Design the work surface of one turntable station in a welding cell. It lies on four level steel beams, each 50 mm wide. From the station's centre they run at y = ±122 and ±366 mm. The outer two have M8 threads at x = ±220. The next station's centre is 1,080 mm away in x, with a 50 mm screen halfway.

On top stand a central locating post with a 16 mm pilot and four upright locators on the diagonals, 15 mm thick. Each locator has M8 threads in its foot at 80 and 340 mm from the centre. Other work will need them further in or out. Nothing may stick up where work is laid down. Hands pass over the edges all day. Allow for spatter, 350 A of return current and a 1 kN push. We make 200 a year.

Locators that must move along the diagonals call for slots rather than holes. The plate is 10 mm S235, 790 mm square, with four laser-cut slots from 50 to 535 mm radius. They are 8.4 mm wide, so M8 screws from below pass and the 15 mm locators still stand on steel at both sides. Where a slot crosses a beam no screw gets in: with its 16 mm washer it fits only at 54 to 125 mm and at 220 to 470 mm radius. These locators can therefore move 45 mm out, and 26 mm in where the post leaves room. Work that needs more must have locators with their threads at other distances. About 22 mm of steel is left at each corner.

The 16 mm centre hole is reamed, since the locating post sets the work's position. Four countersunk M8 screws hold the plate to the outer beams and leave its top flat.

The beams stand 244 mm apart. A 1 kN push between two of them, carried by a strip 200 mm wide, gives about 18 MPa. Beside a slot the plate's edge is free for 345 mm from beam to beam, and only a strip about 100 mm wide on one side carries the push. That gives about 52 MPa, still far below the 235 MPa at which the steel yields. The edge overhangs the outer beams' centres by only 29 mm.

The mill breaks the edges of rim and slots on both faces, for the operator's hands. The plate is powder coated, with the contact faces for the return current masked. The reamed hole is masked too, or the coat would keep the post's pilot out.

The model, in CadQuery:

```python
"""Fixture plate."""

import cadquery as cq

CLEARANCE = {3: 3.4, 4: 4.5, 5: 5.5, 6: 6.6, 8: 9, 10: 11, 12: 13.5, 16: 17.5}

FIXTURE_PLATE = (790, 10)
BEAM_Y = (-366, -122, 122, 366)
SLOT = (50, 535, 8.4)
SPIGOT_PILOT = (16, 8)


def make_fixture_plate():
    (size, thick), (start, end, width) = FIXTURE_PLATE, SLOT
    part = (
        cq.Workplane("XY")
        .box(size, size, thick, centered=(True, True, False))
        .edges("|Z")
        .fillet(3)
    )
    slot = (
        cq.Workplane("XY")
        .box(end - start, width, thick, centered=(True, True, False))
        .edges("|Z")
        .fillet(width / 2 - 0.5)
        .translate(((start + end) / 2, 0, 0))
    )
    for k in range(4):
        part = part.cut(slot.rotate((0, 0, 0), (0, 0, 1), 45 + 90 * k))

    part = part.faces(">Z").workplane(origin=(0, 0, thick)).hole(SPIGOT_PILOT[0])
    return (
        part.faces(">Z")
        .workplane(origin=(0, 0, thick))
        .rect(2 * 220, 2 * BEAM_Y[3], forConstruction=True)
        .vertices()
        .cskHole(CLEARANCE[8], 18, 90)
    )


result = make_fixture_plate()
```
